Each track pod of a sweeping robot rocks on a fixed shaft. This piece sits on the shaft's end, does not turn, and limits the rocking to 10 degrees either way by meeting two rubber buffers in the pod.

Interfaces, from the shaft's axis:
- Shaft 24.95 across with two flats 21 apart; between its shoulder and a retaining ring there is 5.1 of length.
- Next to the shoulder turns a bush flange 35 across, which needs a face to run against.
- Buffers 15 across, pressed into pockets of 14, centred 26 to one side of the axis, in line with the flats. Level, their faces lie 12.9 above and below the axis.

Load: 13 N m from a quarter of the machine's weight on one end wheel, plus 11 N m from the drive. That is 24 N m, or 920 N at a buffer. Wet, gritty surroundings. 4,000 a year.

A flat piece does the whole job, so it is laser-cut from 5 mm stainless 304 and tumbled. It needs no coating, which the buffers would rub off.

The hole is a double D, 25.2 across and 21.2 over its flats. It slides on by hand and passes the moment to the shaft without a key. Round it the plate is a disc of 42, which covers the bush flange, so it also keeps the pod on its shaft.

One arm reaches 35 from the axis, 1.5 past the far side of the buffers. It is 14 wide, with corners of 1.5: at 10 degrees the corner stands 33.5 × sin 10° + 5.5 × cos 10° + 1.5 = 12.7 from the axis, 0.2 short of the buffer, which it meets at 10.3 degrees. Where the arm leaves the disc, 920 N on a lever of 6.2 gives 920 × 6.2 / 163 = 35 MPa, well below the steel's yield.

The ring round the hole is weaker, and sets the disc's size. The plate turns on the shaft until the ends of the flats bear, 13.5 apart, and these push the ring outward with 1,300 and 2,200 N. In a disc of 35, the size of the bush flange, that would bend it with about 6 N m where it is 4.9 wide: 6,000 / (5 × 4.9² / 6) = 300 MPa, against a yield of 210. At 42 the ring is 8.4 wide and sees about 120 MPa, and the disc still clears the buffers' nearest corners, 22.5 from the axis, by 1.5.

The model, in CadQuery:

```python
"""Tang."""

import cadquery as cq

BUFFER_X = 26
BUFFER_D = 14  # of the pocket; the buffer itself is 15
TANG_W = 14
TANG_T = 5
TANG_FLATS = 21
TANG_L = BUFFER_X + BUFFER_D / 2 + 2


def double_d(d, across, height):
    """A round with two flats."""
    flats = cq.Workplane("XY").rect(2 * d, across).extrude(height)
    return cq.Workplane("XY").circle(d / 2).extrude(height).intersect(flats)


arm = (
    cq.Workplane("XY")
    .center(-TANG_L / 2, 0)
    .rect(TANG_L, TANG_W)
    .extrude(TANG_T)
    .edges("|Z")
    .fillet(1.5)
)

tang = (
    cq.Workplane("XY")
    .circle(21)  # leaves a ring 8.4 wide round the hole, which the shaft's flats bend
    .extrude(TANG_T)
    .union(arm)
    .cut(double_d(25.2, TANG_FLATS + 0.2, TANG_T))
)

result = tang
```
